- Carries a drone's propeller drive above two plain bushes, and a gear wheel below them.
- Heights from the shaft's foot: wheel boss 0 to 5.0 mm; lower bush 5.3 to 8.3; upper bush 17.3 to 20.3; loose sleeve 20.3 to 24.8; plastic propeller adaptor from 24.8, with room for the shaft up to 30.3.
- Bush bores are 1.54 mm; the sleeve's is 1.7 mm.
- The wheel is pressed on first. The shaft then goes up through both bushes, and the adaptor is pressed on last.
- Neither plastic part may slip at 5 mN m or pull off at 0.5 N of lift.
- Up to 6,300 rpm, in damp air at times.
- 300,000 a year.

Assembly order decides this shaft. Plastic on smooth steel may creep and slip, so both ends are knurled, yet the upper end still has to pass a 1.54 mm bush.

The body is 1.5 mm, for 0.04 mm of running play. A knurl rolled on that would stand up to about 1.6 mm and jam. The last 3.7 mm is therefore necked to 1.35 mm, where the knurl rises to 1.45 mm and goes through. At the foot the knurl can stand on the full diameter, since nothing has to pass over it.

The length is 30 mm, 0.3 mm short of the adaptor's room. The step lies 1.5 mm inside the adaptor, so the full diameter also guides it. Corners are chamfered by 0.2 mm to start the presses.

Torque gives only 10 MPa in the neck. Stainless 304 wire is cut, pointed and necked in a die, then rolled, with no turning.

The part in build123d (millimetres):

```python
"""Rotor shaft, from its foot up. Its knurls are not modelled: 3 mm at the foot for the wheel, and the last 3 mm of the slimmer tip for the adaptor."""

from build123d import *

SHAFT_D = 1.5
SHAFT_L = 30
SHAFT_CHAMFER = 0.2
SHAFT_TIP, SHAFT_TIP_L = 1.35, 3.7  # the upper knurl rises to 1.45, and so passes the bushes


def shaft_profile():
    r, tip, c, step = SHAFT_D / 2, SHAFT_TIP / 2, SHAFT_CHAMFER, SHAFT_L - SHAFT_TIP_L
    return [(0, 0), (r - c, 0), (r, c), (r, step - c), (tip, step), (tip, SHAFT_L - c), (tip - c, SHAFT_L), (0, SHAFT_L)]


with BuildPart() as shaft:
    with BuildSketch(Plane.XZ):
        Polygon(*shaft_profile(), align=None)
    revolve(axis=Axis.Z)

result = shaft.part
```
